An adapter between a robot's hollow tool flange and the shock sensor of a welding torch. Distances run forward from the flange's front face.

- Flange: 62 h6 spigot, 44 mm bore, eight M4 threads 8 mm deep on a 56 mm circle, and one 4 mm pin hole, 6 mm deep, on the same circle, 10° clockwise from one of the threads, seen from the front. The wrist's fixed nose lies 6 mm behind the face and must not be touched.
- Sensor: seat at 53 mm, a 66 mm pilot 6 mm long, six M3 screws on a 72.5 mm circle. Its rear boss, 30 mm across, reaches back to 21 mm.
- A 24 mm torch cable passes through the middle.
- The torch must return to the same angle after removal.
- Up to 24 N m of bending. Its mass is taken from the payload.
- Spatter and heat from the arc.
- 600 a year.

Both joints are round and share an axis, so the mount is turned from 6061-T6 tube and weighs about 0.26 kg.

At the rear, a 4 mm lip goes over the spigot and stops 2 mm short of the nose. Its recess is 62.1 mm: on a closer fit the pin would be hard to guide into its hole. The pin is pressed into the mount and fixes the torch's angle.

A web 6 mm thick takes the eight M4 screws. The space in front is 66 mm wide, so their heads clear the wall by 1.5 mm and a key reaches them from the front. The same bore centres the sensor.

The M3 threads set the outside diameter. At 79 mm the wall is 6.5 mm, with the threads in its middle. Bending of 24 N m gives only 1 MPa there. The outside is powder coated.

CAD program (build123d, mm):

```python
"""Torch mount. z runs forward along its axis; the flange's front face lies at z = 105."""

import math
from typing import NamedTuple
from build123d import *

UP = Vector(0, 0, 1)
DOWN = Vector(0, 0, -1)
PITCH = {3: 0.5, 4: 0.7, 5: 0.8, 6: 1, 8: 1.25, 10: 1.5, 12: 1.75, 14: 2}  # ISO metric coarse
CLEARANCE = {3: 3.4, 4: 4.5, 5: 5.5, 6: 6.6, 8: 9, 10: 11, 12: 13.5, 14: 15.5}


def facing(way, at=(0, 0, 0)):
    """The plane at a point that looks along way."""
    return Plane(origin=at, x_dir=(0, 1, 0) if abs(Vector(way).X) > 0.9 else (1, 0, 0), z_dir=way)


def ring(pcd, count, z=0, start=0):
    """Points evenly round the z axis."""
    return [Vector(pcd / 2, 0, z).rotate(Axis.Z, start + 360 * k / count) for k in range(count)]


def seen(place, way):
    """A direction of a placed frame."""
    return (place * Pos(way)).position - place.position


class Holes(NamedTuple):
    """Holes that enter a face which looks along way. kind: "drilled", "tapped", "reamed" or "flat" (a counterbore, whose spots lie on its floor)."""
    way: Vector
    spots: list
    d: float
    depth: float
    kind: str = "drilled"
    through: bool = True
    fine: float = 0

    @property
    def pitch(self):
        return self.fine or PITCH.get(self.d, 0)

    def at(self, place):
        return self._replace(way=seen(place, self.way), spots=[(place * Pos(p)).position for p in self.spots])


class Screws(NamedTuple):
    """A set of screws: spots lie on the tapped face, the heads stand grip further along way."""
    d: int
    length: int
    way: Vector
    spots: list
    grip: float
    standard: str = "ISO4762"

    at = Holes.at

    def seats(self):
        return [Vector(p) + self.way * self.grip for p in self.spots]

    def tapped(self, through=0):
        return Holes(self.way, self.spots, self.d, through or self.length - self.grip + 1.6 * PITCH[self.d], "tapped", bool(through))

    def clear(self):
        return Holes(self.way, self.seats(), CLEARANCE[self.d], self.grip)

    def sunk(self, d, depth):
        return Holes(self.way, self.seats(), d, depth, "flat")


FLANGE_X = 105
SMALL_DOWEL = (4, 10)
J6_BORE = 44
SPIGOT_D = 62
TOOL_HOLES = Holes(UP, ring(56, 8, FLANGE_X, 22.5), 4, 8, "tapped", False)
TOOL_PIN = Holes(UP, ring(56, 1, FLANGE_X, 282.5), 4, 6, "reamed", False)
TOOL_PIN_SEAT = Holes(DOWN, TOOL_PIN.spots, SMALL_DOWEL[0] - 0.02, 6, "reamed")  # in the torch mount
MOUNT_D, MOUNT_BORE, MOUNT_END, MOUNT_LIP = 79, 66, 158, 4
MOUNT_RECESS = SPIGOT_D + 0.1  # easy on the standard spigot, so that the pin finds its hole
MOUNT_SCREWS = Screws(4, 12, UP, TOOL_HOLES.spots, 6)
SENSOR_SCREWS = Screws(3, 16, UP, ring(72.5, 6, MOUNT_END), 8)


def wrapped(circles):
    """The closed line that wraps circles (x, y, radius) anticlockwise; a negative radius is hollow, and 0 a corner."""
    runs = []
    for (xa, ya, ra), (xb, yb, rb) in zip(circles, circles[1:] + circles[:1]):
        heading = math.atan2(yb - ya, xb - xa) - math.asin(max(-1, min(1, (rb - ra) / math.hypot(xb - xa, yb - ya))))
        out = Vector(math.sin(heading), -math.cos(heading))
        runs.append((Vector(xa, ya) + out * ra, Vector(xb, yb) + out * rb, heading))
    edges = []
    for (_, _, r), (_, start, heading), (end, onward, _) in zip(circles, runs[-1:] + runs, runs):
        if r:
            edges.append(Edge.make_tangent_arc(start, Vector(math.cos(heading), math.sin(heading)), end))
        if (onward - end).length > 1e-5:
            edges.append(Edge.make_line(end, onward))
    return Wire(edges)


def outline(corners, plane=Plane.XY, inset=0):
    """A sketch through corners (x, y) or (x, y, radius), drawn in by inset."""
    if sum(a[0] * b[1] - b[0] * a[1] for a, b in zip(corners, corners[1:] + corners[:1])) < 0:
        corners = corners[::-1]
    circles = []
    for before, (x, y, *radius), after in zip(corners[-1:] + corners, corners, corners[1:] + corners[:1]):
        a, b = Vector(x - before[0], y - before[1]).normalized(), Vector(after[0] - x, after[1] - y).normalized()
        inward, side = Vector(-a.Y - b.Y, a.X + b.X) / (1 + a.dot(b)), math.copysign(1, a.cross(b).Z)
        r = side * max(radius[0] - side * inset, 1) if radius else 0
        centre = Vector(x, y) + inward * (inset + r)
        circles.append((centre.X, centre.Y, r))
    return plane * Face(wrapped(circles))


def spin(profile, place=Pos(), mode=Mode.ADD):
    """Revolves a profile of (radius, z) about the z axis of place."""
    revolve(place * outline(profile, Plane.XZ), Axis(place.position, seen(place, UP)), mode=mode)


def drill(*patterns):
    for holes in patterns:
        r, depth = holes.d / 2, holes.depth
        if holes.kind == "flat":
            profile = [(0, depth), (r, depth), (r, 0), (0, 0)]
        elif holes.through:
            profile = [(0, 1), (r, 1), (r, -depth - 0.5), (0, -depth - 0.5)]
        else:
            core, extra = {"tapped": (r - holes.pitch / 2, 2 * holes.pitch), "reamed": (r - 0.1, 1), "drilled": (r, 0)}[holes.kind]
            profile = [(0, 1), (r, 1), (r, -depth), *([(core, -depth), (core, -depth - extra)] if extra else []), (0, -depth - extra - 0.6 * core)]
        with Locations(*[facing(holes.way, p) for p in holes.spots]):
            add(Solid.revolve(outline(profile, Plane.XZ), 360, Axis.Z), mode=Mode.SUBTRACT)


def broken(profile):
    """A profile of (radius, z) or (radius, z, chamfer), with its chamfers drawn."""
    points = []
    for before, (r, z, *lead), after in zip(profile[-1:] + profile, profile, profile[1:] + profile[:1]):
        points += [tuple(Vector(r, z) + (Vector(*end[:2]) - Vector(r, z)).normalized() * lead[0])[:2] for end in (before, after)] if lead else [(r, z)]
    return points


MOUNT_PROFILE = broken([(J6_BORE / 2, FLANGE_X), (MOUNT_RECESS / 2, FLANGE_X), (MOUNT_RECESS / 2, FLANGE_X - MOUNT_LIP, 0.5), (MOUNT_D / 2, FLANGE_X - MOUNT_LIP, 1), (MOUNT_D / 2, MOUNT_END, 0.5),
                        (MOUNT_BORE / 2, MOUNT_END, 0.5), (MOUNT_BORE / 2, FLANGE_X + MOUNT_SCREWS.grip), (J6_BORE / 2, FLANGE_X + MOUNT_SCREWS.grip)])
MOUNT_HOLES = [MOUNT_SCREWS.clear()._replace(way=DOWN, spots=MOUNT_SCREWS.spots), TOOL_PIN_SEAT, SENSOR_SCREWS.tapped()]

with BuildPart() as mount:
    spin(MOUNT_PROFILE)
    drill(*MOUNT_HOLES)

result = mount.part
```
